Between the front legs of a drone's landing gear goes a cross bar that ties them together and carries the lower edge of a radar's mounting plate.

Take the middle between the legs as datum. The legs are aluminium tube, 18 mm across with a 2 mm wall. At the bar's height their axes lie 247.3 mm to either side, and they lean inward by 14° toward the top. The plate is 2 mm thick, stands upright against the bar's front and has 3.4 mm holes 24 mm to either side. The radar weighs about 120 g.

With a full tank each leg stands on up to 95 N, which tries to spread it with some 24 N. The legs are painted after the bar is in place. Crop, mud and wash water get at everything here. We need 400 a year.

The loads are small: 24 N of spread is under 1 MPa in a 12 × 1.5 mm tube. The size follows from joining and handling instead. A 1.5 mm wall can be TIG-welded to the legs' 2 mm without burning through, and 12 mm leaves room for a fillet round an 18 mm leg. 6063-T6 welds well and comes as cheap stock tube.

The bar is sawn to 487 mm and both ends are coped to the legs. Since these lean by 14°, each cope is cut at that slant; a square one would leave a gap on one side for the weld to fill.

Two 3.4 mm holes, 24 mm from the middle, run straight through from front to back. The plate's M3 screws pass through the whole tube to lock nuts, because 1.5 mm of wall is too little for a thread. Welding comes first, so the paint covers the joints.

The model, in OpenSCAD:

```openscad
// Lower bar.

$fn = 96;

M3_CLEAR = 3.4;
LEG_D = 18;
LEG_SPLAY = 14;
SKID_X = 268;
SKID_Z = 16;
BAR_D = 12;
BAR_WALL = 1.5;
BAR_Z = [174, 99];
BAR_SCREW_X = 24;
COPE_DEPTH = 6;
eps = 0.01;

function leg_x(z) = SKID_X - (z - SKID_Z) * tan(LEG_SPLAY);

function bar_half(z) = leg_x(z) - COPE_DEPTH + 2;

z = BAR_Z[1];

difference() {
    rotate([0, 90, 0])
        cylinder(d = BAR_D, h = 2 * bar_half(z), center = true);
    rotate([0, 90, 0])
        cylinder(d = BAR_D - 2 * BAR_WALL, h = 2 * (bar_half(z) + eps), center = true);
    for (s = [1, -1]) {
        translate([s * leg_x(z), 0, 0])
            rotate([0, -s * LEG_SPLAY, 0])
                cylinder(d = LEG_D, h = 4 * LEG_D, center = true);
        translate([s * BAR_SCREW_X, 0, 0])
            rotate([90, 0, 0])
                cylinder(d = M3_CLEAR, h = 2 * BAR_D, center = true);
    }
}
```
